- Sits between a lock nut and the inner ring of a preloaded bearing pair, and passes the nut's clamping force to that ring only.
- Journal: 8 mm. Its M8 x 1 thread starts 2 mm beyond the ring's face.
- Inner ring: 14 mm outside. The outer ring begins at 14.1 mm and stands still, with a 0.5 mm shim of 16 mm bore on it.
- Lock nut: 16 mm outside; it turns with the screw at up to 3,000 rpm.
- Thrust: up to 1,074 N.
- 200 a year.

The nut is as wide as the shim's bore, so if it pressed directly on the inner ring it would rub the shim. It couldn't get there anyway, since the thread starts 2 mm away. A 4 mm ring solves both: the nut runs on full thread and turns 3.5 mm clear of the shim.

The outside is 12 mm, inside the 14 mm ring, so it can't touch anything that stands still. The bore is 8.1 mm, an easy slide on the journal. With 0.3 mm edge chamfers the contact area is about 50 mm², and 1,074 N of thrust gives 21 MPa. The nut's clamping force comes on top, but C45 yields only at about 340 MPa, or 17,000 N on this area. That is several times the thrust and a bearing nut's usual clamping force together, so the load is light.

What matters is parallel faces, because a leaning nut bends the journal. The ring is turned, bored and parted from bar, and the parted face is then ground.

CAD program (build123d, mm):

```python
"""Z bearing spacer."""

import math
from dataclasses import dataclass
from build123d import *

DOWN = (0, 0, -1)
RIGHT = (1, 0, 0)
LEFT = (-1, 0, 0)
BACK = (0, 1, 0)


def facing(point, way, x=None):
    return Plane(origin=point, z_dir=way, x_dir=x or (BACK if abs(way[0]) > 0.9 else RIGHT)).location


def outline(corners):
    """A closed sketch through (x, y) or (x, y, corner radius)."""
    with BuildSketch() as sketch:
        Polygon(*[c[:2] for c in corners], align=None)
        for x, y, radius in (c for c in corners if len(c) > 2):
            fillet(sketch.vertices().sort_by_distance((x, y, 0))[0], radius)
    return sketch.sketch


def box(x0, x1, y0, y1, radius=0):
    return [(x, y, radius) if radius else (x, y) for x, y in ((x0, y0), (x1, y0), (x1, y1), (x0, y1))]


def both_sides(half):
    """The whole of an outline that is symmetric about x = 0."""
    return [*half, *[(-c[0], *c[1:]) for c in reversed(half)]]


def polar(radius, angles, z, centre=(0, 0)):
    return [(centre[0] + radius * math.cos(math.radians(a)), centre[1] + radius * math.sin(math.radians(a)), z) for a in angles]


WING_H, HUMP_H, WING_W = 50, 44, 8
SHORT_BUFFER = 12
SENSOR_W = 8
SENSOR_SPACING = 42


@dataclass(frozen=True)
class Guide:
    """A miniature profile rail and its long block."""
    name: str
    rail_w: float
    rail_h: float
    pitch: float
    recess: float
    block_w: float
    block_h: float
    block_l: float
    under: float
    holes_x: float
    holes_z: float
    thread: float  # depth of the block's M3 holes
    grams_a_metre: float
    block_grams: float


MGN12 = Guide("MGN12", 12, 8, 25, 4.5, 27, 13, 45.4, 3, 20, 20, 3.5, 650, 54)


@dataclass(frozen=True)
class BallScrew:
    d: float
    lead: float
    nut_d: float
    nut_l: float
    flange_d: float
    flange_h: float
    flange_t: float
    circle: float
    angle: float
    screw: float
    journal: float
    bearing: tuple  # angular contact pair: name, outside, width
    tail: float
    tail_bearing: tuple  # name, outside, width, inner ring, outer ring's bore
    clip: tuple  # DIN 6799: groove, outside
    shim: tuple  # DIN 988: bore, outside
    spacer_d: float
    lock_nut: tuple  # outside, across flats, length
    drive_d: float
    drive_end: float


JOURNAL_8 = dict(journal=8, bearing=("708", 22, 7), tail=6, tail_bearing=("626", 19, 6, 10.2, 10.8), clip=(4, 9), shim=(16, 22), spacer_d=12, lock_nut=(16, 14, 6), drive_d=6, drive_end=46)
SPACER_L = 4


@dataclass(frozen=True)
class Module:
    name: str
    place: Location
    width: float
    length: float
    block_w: float
    block_h: float
    block_chamfer: float
    tail_t: float
    axis: float  # height of the screw
    ball: BallScrew
    guide: Guide
    rails: tuple
    rail_y: float
    port: float  # size of the screws that hold the end blocks
    ports: tuple  # (x, y) in the profile
    cover_ports: tuple
    port_grip: float
    end_dowel: tuple
    carriage_l: float
    carriage_z: float  # where its drive-side end stands
    blocks: tuple
    block_grip: float
    wing_x: float  # middle of the wing
    wing_from: float  # where the wings begin
    wing_screws: tuple
    wing_dowel: float
    drive_buffer: tuple
    tail_buffer: tuple
    buffers: tuple  # lengths at the drive and the tail end
    tail_sink: float  # depth of the tail buffers' pockets
    overtravel: float  # from a limit sensor to the buffers
    side: int  # the side that carries the sensors
    sensor_y: float
    flag_y: float
    flag_z: float  # middle of its screws
    flag_w: float
    flag_shift: float  # of its middle, toward the drive end
    splitter_y: float
    lead_clips: tuple
    profile: list  # half sections from here on
    cover: list
    carriage: list

    @property
    def block_top(self):
        return self.rail_y + self.guide.block_h

    @property
    def travel(self):
        return self.buffers[0] - self.carriage_z, self.length - self.buffers[1] + self.tail_sink - self.carriage_l - self.carriage_z

    @property
    def rail_l(self):
        return self.length - 4

    @property
    def rail_holes(self):
        count = int((self.rail_l - 10) // self.guide.pitch) + 1
        return [self.length / 2 + (k - (count - 1) / 2) * self.guide.pitch for k in range(count)]

    @property
    def sensors(self):
        """Two limit sensors, and the reference sensor beside one of them."""
        reach = self.flag_w / 2 - self.overtravel
        low, high = (self.carriage_z + self.flag_z - self.flag_shift + t + way * reach for t, way in zip(self.travel, (-1, 1)))
        return low, low + SENSOR_SPACING if self.cover else high - SENSOR_SPACING, high

    @property
    def block_outline(self):
        w, h, c = self.block_w / 2, self.block_h, self.block_chamfer
        return both_sides([(w, 0), (w, h - c), (w - c, h)])

    @property
    def carriage_plan(self):
        outer, inner = self.wing_x + WING_W / 2, self.wing_x - WING_W / 2
        waist = [(inner, 0), (inner, self.wing_from, WING_W - 0.5), (outer, self.wing_from)] if self.wing_from else [(outer, 0)]
        return both_sides([*waist, (outer, self.carriage_l)])

    @property
    def flag_outline(self):
        return box(self.flag_shift - self.flag_w / 2, self.flag_shift + self.flag_w / 2, self.sensor_y - SENSOR_W / 2 - self.flag_y, 5, 1)

    def nut_screws(self, z):
        a = self.ball.angle
        return polar(self.ball.circle / 2, (a, 180 - a, 180 + a, -a), z, (0, self.axis))


Z_RAIL_SEAT = MGN12.rail_w + 0.1  # the rail is pushed against one side of it and screwed down
T_SLOT_X, T_SLOT_MOUTH, T_SLOT_W, T_SLOT_LIP, T_SLOT_DEPTH = 13, 4.3, 7.4, 1.5, 5.6  # for M4 slot nuts, 7 x 3.2
Z = Module("Z", facing((352, 190, 569), DOWN, LEFT), width=45, length=294, block_w=46, block_h=45, block_chamfer=1, tail_t=16, axis=32,
           ball=BallScrew(10, 5, 20, 22, 34, 22, 6, 27, 25, 3, **JOURNAL_8), guide=MGN12, rails=(0,), rail_y=7,
           port=3, ports=((19, 9), (19, 20)), cover_ports=(), port_grip=12.8, end_dowel=(19, 14.5),
           carriage_l=120, carriage_z=86, blocks=(48.5, 96.5), block_grip=9, wing_x=22, wing_from=0, wing_screws=(10, 70, 110), wing_dowel=25,
           drive_buffer=(11, 12.5), tail_buffer=(11, 24), buffers=(SHORT_BUFFER, SHORT_BUFFER), tail_sink=0, overtravel=5,
           side=-1, sensor_y=12, flag_y=40, flag_z=53, flag_w=30, flag_shift=0, splitter_y=33, lead_clips=(20, 90, 150),
           profile=[*[(T_SLOT_X + dx, y) for dx, y in both_sides([(-T_SLOT_MOUTH / 2, 0), (-T_SLOT_MOUTH / 2, T_SLOT_LIP), (-T_SLOT_W / 2, T_SLOT_LIP), (-T_SLOT_W / 2, T_SLOT_DEPTH)])],
                    (22.5, 0), (22.5, 24), (21.7, 24.8), (22.5, 25.6), (22.5, 34), (19.5, 34), (19.5, 26), (17.5, 24), (16, 24), (16, 7.8), (Z_RAIL_SEAT / 2, 7.8), (Z_RAIL_SEAT / 2, 7)],
           cover=[],
           carriage=[(15, 20), (15, 35), (26, 35), (26, WING_H), (18, WING_H), (18, HUMP_H)])


def ring_profile(bore, outside, length, edge=0.3):
    r, big = bore / 2, outside / 2
    return [(r, 0), (big - edge, 0), (big, edge), (big, length - edge), (big - edge, length), (r, length)]


Z_SPACER = ring_profile(Z.ball.journal + 0.1, Z.ball.spacer_d, SPACER_L)
profile = Z_SPACER

with BuildPart() as part:
    revolve(Plane.XZ * outline(profile), Axis.Z)

result = part.part
```
